Design the moving member that lengthens a robot's arm by 500 mm. It slides through a plastic guide, 60 mm long, with a square opening of 38.4 mm.

An air cylinder drives it with 831 N through an M6 cross bolt, the datum. The rod's end block on that bolt is 33 mm thick, lies inside the member and reaches 39 mm behind the datum. Outside the member the same bolt holds two stop blocks, 12 mm long, which meet the guide when the arm is fully out. Drawn in, a fixed nut stands 51 mm behind the datum, and the guide lies 506 to 566 mm ahead of it.

A 33.8 mm square plug fills the front 50 mm and holds a prong by a second M6 cross bolt, 12 mm from the end. The prong's tip is 216 mm beyond that end and carries 53 N. One is built a year.

Square tube fits this job: it can't turn in the guide, and it takes the rod's end and the prong's plug inside. A section of 38 × 38 × 2 mm leaves 0.4 mm of play in the guide and a 34 mm opening within.

The front bolt must stay ahead of the guide when drawn in, so I place it 579 mm from the rear one. With 12 mm in front and 47 mm behind, the tube is 638 mm long. Its tail covers the rod's end and stops 4 mm short of the nut.

Fully out, the tip is 741 mm beyond the guide. There 53 N gives 39 N m, or 12 MPa in this section, and bends it by less than 2 mm. The cylinder's push loads the two bolt holes to about 35 MPa.

Stock 6061-T6 tube needs only sawing and two 6.6 mm cross holes, drilled in a jig.

The part in FreeCAD (millimetres):

```python
"""Slider. x runs forward from its rear end; the datum, the rear bolt, is at x = 47."""

import FreeCAD as App
import Part
from FreeCAD import Vector

M6_HOLE = 6.6
REACH_RANGE = 500
SLIDER_W, SLIDER_WALL, SLIDER_S, SLIDER_END = 38, 2, 712, 1350
END_S = 1280
END_W = 30
GUIDE_S = END_S - END_W / 2
STOP_BLOCK_L = 12
STOP_S, PRONG_BOLT_S = GUIDE_S - REACH_RANGE - STOP_BLOCK_L / 2, 1338
Y = Vector(0, 1, 0)


def drill(d, depth, way, *points):
    """Holes of that depth, which start at the points and run along way."""
    return Part.makeCompound([Part.makeCylinder(d / 2, depth, Vector(*p), way) for p in points])


def box_section(w, h, wall, length):
    outer = Part.makeBox(length, w, h, Vector(0, -w / 2, -h / 2))
    inner = Part.makeBox(length, w - 2 * wall, h - 2 * wall, Vector(0, wall - w / 2, wall - h / 2))
    return outer.cut(inner)


slider = box_section(SLIDER_W, SLIDER_W, SLIDER_WALL, SLIDER_END - SLIDER_S)
slider = slider.cut(drill(M6_HOLE, SLIDER_W, Y, *[(s - SLIDER_S, -SLIDER_W / 2, 0) for s in (STOP_S, PRONG_BOLT_S)]))

result = slider
Part.show(result)
```
